This closes the open end of a camera pod on an inspection robot. It is the face that people see and push against. Depths count from the pod's rim, positive outward.

The pod's end:
- outside 200 x 78 mm, corners cut 7 mm;
- walls 2.5 mm, but 5 mm at the front;
- countersunk holes for M3 in top and bottom walls, 60 mm either side of the middle, at -5.

Inside, a camera reaches to -6.6 within 14 mm of mid-height, and a tray along the bottom ends at -12.

Also wanted:
- no more than 12 mm outward;
- drips must stay out;
- someone may shove it with 100 N;
- no sharp edges; painted to match the robot;
- 60 a year, and no money for a mould.

Without a mould, PA12 powder printing suits a bevelled shell with bosses inside, and it takes paint.

The cover stands 8 mm out. Its edge starts with a 1 mm upright land, because a bevel run out to nothing would chip. From there it slopes in by 13 mm at the two ends and 6 mm at top and bottom. The face is 2.5 mm thick; whether it feels stiff under a 100 N shove is to be tried on the first one.

A lip reaches 3 mm into the pod with 0.3 mm of clearance. It centres the cover and puts a step behind the joint, so a drip has no straight way in.

Four blocks reach 10 mm in from the rim, close under the top and bottom walls, clear of camera and tray. Each has a 4 mm hole for a heat-set M3 insert. The screws come through the pod's walls, so none shows on the face, and the inserts stand repeated opening. A powder print can stray by 0.3 mm, so blocks with only 0.1 mm to the walls above and below them might jam before the lip enters. The face of each block that lies next to a wall is therefore set back to 0.3 mm from it, like the lip.

CAD program (FreeCAD, mm):

```python
"""Far pod cover.

y points out of the pod, whose rim lies at y = 195. x runs from the pod's middle to the rear, so its front is at -x; z runs up from mid-height.
"""

import math
import FreeCAD as App
import Part
from FreeCAD import Vector

WALL = 2.5
COVER_GAP = 0.3  # from the lip and the blocks to the pod's walls; a powder print can stray as much
POD_HALF = 100
POD_H = 39
POD_OUT = 195
POD_EDGE = 7
POD_FRONT_T = 5
POD_COVER_T, POD_COVER_BEVEL, POD_COVER_SCREWS, POD_SCREW_Y = 8, 13, (-60, 60), 190
POD_COVER_LAND = 1  # the bevels end in a land, not in a feather edge


def inset(points, by):
    """A counter-clockwise outline moved inward; by is one distance, or one for each edge."""
    by = by if isinstance(by, list) else [by] * len(points)
    lines = []
    for (x0, y0), (x1, y1), d in zip(points, points[1:] + points[:1], by):
        length = math.hypot(x1 - x0, y1 - y0)
        nx, ny = (y0 - y1) / length, (x1 - x0) / length
        lines.append((nx, ny, nx * x0 + ny * y0 + d))
    return [((c * e - b * f) / (a * e - b * d), (a * f - c * d) / (a * e - b * d)) for (a, b, c), (d, e, f) in zip(lines[-1:] + lines, lines)]


def block(x0, x1, y0, y1, z0, z1):
    return Part.makeBox(abs(x1 - x0), abs(y1 - y0), abs(z1 - z0), Vector(min(x0, x1), min(y0, y1), min(z0, z1)))


def wire(points, y):
    """A closed outline (points are x, z) at the given y."""
    return Part.makePolygon([Vector(x, y, z) for x, z in points + points[:1]])


def prism(points, start, end):
    """An outline (points are x, z) extruded along y."""
    return Part.Face(wire(points, start)).extrude(Vector(0, end - start, 0))


POD_SIDE = [(x * POD_HALF - x * dx, z * POD_H - z * dz) for x, z, order in ((1, -1, 1), (1, 1, -1), (-1, 1, 1), (-1, -1, -1)) for dx, dz in ((POD_EDGE, 0), (0, POD_EDGE))[::order]]
POD_ROOM = inset(POD_SIDE, [WALL] * 5 + [POD_FRONT_T] + [WALL] * 2)


def make_far_pod_cover():
    face = inset(POD_SIDE, [POD_COVER_BEVEL - 2, POD_COVER_BEVEL, POD_COVER_BEVEL - 2, POD_EDGE - 1] * 2)
    inserts = [Part.makeCylinder(4 / 2, 7, Vector(x, POD_SCREW_Y, up * (POD_H - WALL - COVER_GAP)), Vector(0, 0, -up)) for up in (1, -1) for x in POD_COVER_SCREWS]
    cover = Part.makeLoft([wire(POD_SIDE, POD_OUT + POD_COVER_LAND), wire(face, POD_OUT + POD_COVER_T)], True, True)
    cover = cover.fuse(prism(POD_SIDE, POD_OUT, POD_OUT + POD_COVER_LAND))
    cover = cover.fuse(prism(inset(POD_ROOM, COVER_GAP), POD_OUT - 3, POD_OUT))  # the lip that locates it
    cover = cover.cut(prism(inset(face, 0.5), POD_OUT - 3, POD_OUT + POD_COVER_T - WALL))
    cover = cover.multiFuse([block(x - 5, x + 5, POD_SCREW_Y - 5, POD_OUT + 2, up * (POD_H - WALL - COVER_GAP), up * (POD_H - 9)) for x in POD_COVER_SCREWS for up in (1, -1)]).removeSplitter()
    return cover.cut(inserts).removeSplitter()


result = make_far_pod_cover()
Part.show(result)
```
